A site machine's electrical box needs its front end closed. The folded shell is 300 mm high and 130 mm deep, of 2.28 mm steel with 4.56 mm outer corner radii; a gasketed door shuts on the edge furthest from the back. This end carries three M22 cable glands with nuts 27 mm across flats, and an emergency stop for a 22 mm hole with a 40 mm head and a 30 mm square block behind. A contactor beside the lower part stands 78 mm off the back. Rain must stay out; 150 a year are required.

A separate flat end can be welded to the shell all round, whereas folded corners would leave slits for rain. I laser-cut it from the shell's own gauge, 2.28 mm S235, so both edges melt evenly under TIG. It measures 130 x 300 mm, with 4.56 mm corners that follow the shell's bends.

All four devices fit 22.3 mm holes. The glands sit 95 mm from the back, where their nuts just clear the 78 mm contactor. Their 37 mm pitch leaves about 6 mm between nut corners. The stop button is well above them, 80 mm over mid-height and 100 mm from the back. Its head stays 10 mm inside the door edge, and a hand finds it clear of the cables. The end is powder coated together with the box.

CAD program (build123d, mm):

```python
"""Control box front."""

import math
from build123d import *

T2 = 2.28
PANEL_HOLE = 22.3  # panel controls, IEC 60947-5-1
BOX_H = 300
BOX_DEEP = 130
GLANDS = [(95, -85), (95, -48), (95, -11)]
STOP_FRONT = (100, 80)
X, Y, Z = Vector(1, 0, 0), Vector(0, 1, 0), Vector(0, 0, 1)


def sin(a):
    return math.sin(math.radians(a))


def tan(a):
    return math.tan(math.radians(a))


def at(point, z=Z, x=None):
    """A place at that point, with its own z and x along the given ways."""
    return Location(Plane(origin=point, x_dir=x or (Y if abs(Vector(z).X) > 0.9 else X), z_dir=z))


def closed(runs):
    """The face inside a chain of (start, middle or None, end), whose gaps are straight."""
    edges = []
    for (a, middle, b), following in zip(runs, runs[1:] + runs[:1]):
        if middle is not None:
            edges.append(Edge.make_three_point_arc(a, middle, b))
        if (following[0] - b).length > 1e-6:
            edges.append(Edge.make_line(b, following[0]))
    face = Face(Wire(edges))
    return face if face.normal_at().Z > 0 else -face


def outline(*corners, bevel=False):
    """A face through corners (x, y) or (x, y, radius); with bevel the corners are chamfered."""
    points, runs = [Vector(c[0], c[1]) for c in corners], []
    for k, (corner, p) in enumerate(zip(corners, points)):
        r = corner[2] if len(corner) > 2 else 0
        u, v = (points[k - 1] - p).normalized(), (points[(k + 1) % len(points)] - p).normalized()
        half = math.degrees(math.acos(max(-1, min(1, u.dot(v))))) / 2
        if not r:
            runs.append((p, None, p))
        elif bevel:
            runs += [(p + u * r, None, p + u * r), (p + v * r, None, p + v * r)]
        else:
            runs.append((p + u * (r / tan(half)), p + (u + v).normalized() * (r / sin(half) - r), p + v * (r / tan(half))))
    return closed(runs)


def rounded(w, h, r, x=0, y=0):
    return outline(*[(x + i * w / 2, y + j * h / 2, r) for i, j in ((-1, -1), (1, -1), (1, 1), (-1, 1))])


def disc(d, x=0, y=0):
    return Pos(x, y) * Face(Wire.make_circle(d / 2))


def holes(d, points, way=Z, depth=None):
    """Cuts holes at the points: right through along the way, or from each point to that depth."""
    faces = [at(Vector(p), way) * disc(d) for p in points]
    extrude(faces, amount=depth or 2000, both=not depth, mode=Mode.SUBTRACT)


def make_box_end(*patterns):
    """x points to the door, y is up; each pattern is a size of hole and its points."""
    with BuildPart() as end:
        extrude(rounded(BOX_DEEP, BOX_H, 2 * T2, BOX_DEEP / 2), amount=T2)
        for d, points in patterns:
            holes(d, points)
    return end.part


result = make_box_end((PANEL_HOLE, [*GLANDS, STOP_FRONT]))
```
